Four identical spacers join the two end plates of a hydraulic cutter's cage. The cutter hangs on a robot's wrist in a fuel pool, so weight counts.

Take the rear plate's face as zero. The front plate's face is at 283 mm. The spacers stand at (±50.9, ±50.9) mm round the tool's axis. Both plates have 9 mm holes there, and M8 screws reach up to 13.5 mm beyond their faces. A cylinder with an 80 mm square body and 5 mm corner radii lies between the spacers.

The worst side load is 620 N at the blade tips, 551 mm from zero, when the wrist presses them against something fixed. The wrist's roll motor can also twist the cutter about its axis with 205 N m, when the blades hold something fixed. The cutting force itself stays in the front plate. Eight spacers a year.

Four round rods hold the plates apart and leave the cylinder and its hoses open to view. Each is 283 mm of 20 mm bright 316 bar, which stands pool water without a coating. The bar is used at its bought diameter; only the ends are worked.

The side load bends the rods between the plates: 620 / 4 × 141.5 = 22 N m at each end. At the threaded end the section modulus is π/32 × (20⁴ − 8⁴) / 20 = 765 mm³, so the stress is 29 MPa. The pull from the whole cage's bending adds about 6. Both together are well under the yield of 316.

The roll motor's twist is worse, and it sets the rods' diameter. They stand 72 mm from the axis, so each takes up to 205 / (4 × 0.072) = 712 N sideways. That bends its ends with 712 × 0.1415 = 101 N m. In rods of 16 mm, whose section modulus is 377 mm³, this would be 267 MPa, and annealed 316 yields at about 205. The rods' own stiffness in twist relieves this only as far as friction holds their ends. At 20 mm, twist and side load together give 123 N m, or 161 MPa, with about 6 more from the pull, which stays under the yield. The four weigh 1 kg more than rods of 16 mm would. The band clamp round them also has 13 mm further to go, so its designer is asked for 495 mm instead of 480.

Each end has an M8 thread 17 mm deep, which leaves room beyond the screw's 13.5 mm. The square ends seat on the plates round the 9 mm holes. On the diagonal, the rods clear the cylinder's corners by 7.5 mm.

The model, in CadQuery:

```python
"""Cage rod, along Z. Z counts from an axis in the wrist: the rear plate's face, the brief's zero, lies at 417 and the front plate's at 700."""

import cadquery as cq

NECK_TO = 417
PLATE_FROM = 700
CAGE_ROD = 20  # the roll motor's twist could bend 16 past its yield
PITCH = {3: 0.5, 4: 0.7, 5: 0.8, 6: 1, 8: 1.25, 10: 1.5, 12: 1.75, 16: 2, 20: 2.5}


def tap(body, side, m, depth, pitch=None):
    """A blind thread in the middle of an end face, its core hole three pitches deeper."""
    pitch = pitch or PITCH[m]
    core = round(m - pitch + 0.01, 1)
    return (
        body.faces(side).workplane().hole(m, depth)
        .faces(side).workplane().hole(core, depth + 3 * pitch)
    )


rod = cq.Workplane("XY", origin=(0, 0, NECK_TO)).circle(CAGE_ROD / 2).extrude(PLATE_FROM - NECK_TO)
rod = tap(rod, "<Z", 8, 17)
rod = tap(rod, ">Z", 8, 17)

result = rod
```
